An encoder rides on the end of a motor shaft, and its body must be kept from turning while it follows the shaft's small runout and about 0.15 mm of end movement from heat. Seen along the shaft, the housing offers two M3 bosses at (±34, 0) and the encoder body two M3 pads at (0, ±21), their faces within 1 mm of one plane. A 20 mm hub turns in the middle, and the body's face is 1.5 mm behind the pads. Any play would show as an error in angle. The chamber is at up to 116 °C; 6,000 are wanted a year.

The part has to be stiff in rotation and soft along the shaft, without any sliding joint. A flat spring does both. I blank it in one piece from 0.5 mm hard 301 strip: a middle plate with four leaves, one pair screwed to the housing and the other to the encoder.

Each leaf is 1.5 mm wide, freed from the plate by a 1.2 mm slit and joined to it at both ends, with its screw pad in the middle. Torque pulls along the leaves, where they hardly give. End movement and tilt bend them through their thickness, where they are nine times softer than across their width. The pair for the encoder is longer, with slits of 52 mm against 39 mm.

The slits end in round corners, as a sharp end would start a crack. A 23 mm hole clears the hub by 1.5 mm.

CAD program (CadQuery, mm):

```python
"""Tether."""

from math import acos, sin, tan
import cadquery as cq

TETHER_SPAN = 68
CLEAR = {3: 3.4, 4: 4.5, 5: 5.5}
ENCODER_SCREW_SPAN = 42
TETHER_T, TETHER_BORE, TETHER_PAD = 0.5, 23, 3.3
LEAF_W, LEAF_SLIT, LEAF_REACH = 1.5, 1.2, (26, 19.5)  # the tether's leaves: to the encoder, to the housing
TETHER_BOSSES = [(side * TETHER_SPAN / 2, 0) for side in (1, -1)]
ENCODER_SCREWS = [(0, side * ENCODER_SCREW_SPAN / 2) for side in (1, -1)]


def corners(points):
    """For each corner (x, y, radius) of a closed outline: where its arc starts, passes and ends."""
    out = []
    for before, here, after in zip([points[-1], *points], points, [*points[1:], points[0]]):
        p, radius = cq.Vector(*here[:2]), here[2]
        u, v = (cq.Vector(*before[:2]) - p).normalized(), (cq.Vector(*after[:2]) - p).normalized()
        half = acos(max(-1, min(1, u.dot(v)))) / 2
        arc = (p + u * (radius / tan(half)), p + (u + v).normalized() * (radius / sin(half) - radius), p + v * (radius / tan(half)))
        out.append([(q.x, q.y) for q in arc])
    return out


def outline(points):
    """A closed wire from corners (x, y, radius)."""
    arcs = corners(points)
    wire = cq.Workplane("XY").moveTo(*arcs[-1][-1])
    for start, middle, end in arcs:
        wire = wire.lineTo(*start).threePointArc(middle, end)
    return wire.close()


def both_sides(points):
    """An outline from its half at +x."""
    return [*points, *[(-p[0], *p[1:]) for p in reversed(points)]]


def leaf(out, reach):
    """A leaf along x, out from the axis, with its screw's pad in the middle: the corners of its outer edge and of the slit behind it, each from +x to -x."""
    pad, near, far, flare = TETHER_PAD, out - LEAF_W / 2, out + LEAF_W / 2, TETHER_PAD - LEAF_W / 2
    edge = [(2 + flare, far, 2), (2, out + pad, 2)]
    back = [(2, out - pad, 2), (2 + flare, near, 2), (reach, near, 0.55), (reach, near - LEAF_SLIT, 0.55), (2.5 + flare, near - LEAF_SLIT, 2), (2.5, out - pad - LEAF_SLIT, 2)]
    return both_sides(edge), both_sides(back)


def tether_outlines():
    """The tether's rim, and its four slits."""
    (top, top_slit), (side, side_slit) = leaf(ENCODER_SCREW_SPAN / 2, LEAF_REACH[0]), leaf(TETHER_SPAN / 2, LEAF_REACH[1])
    corner = ((TETHER_SPAN + LEAF_W) / 2, (ENCODER_SCREW_SPAN + LEAF_W) / 2, 1)
    half = [*[(y, -x, r) for x, y, r in side], corner, *top, (-corner[0], *corner[1:])]
    slits = [[(way * x, way * y, r) for x, y, r in slit] for slit in (top_slit, [(y, x, r) for x, y, r in side_slit]) for way in (1, -1)]
    return [*half, *[(-x, -y, r) for x, y, r in half]], slits


def make_tether():
    """A flat cross coupling: one pair of leaves ties the middle plate to the encoder, the other to the housing. They carry torque along their length, and bend for runout and end float."""
    rim, slits = tether_outlines()
    tether = outline(rim).extrude(TETHER_T)
    for slit in slits:
        tether = tether.cut(outline(slit).extrude(TETHER_T))
    return (
        tether.faces(">Z").workplane(origin=(0, 0, 0))
        .hole(TETHER_BORE)
        .pushPoints([*TETHER_BOSSES, *ENCODER_SCREWS])
        .hole(CLEAR[3])
    )


result = make_tether()
```
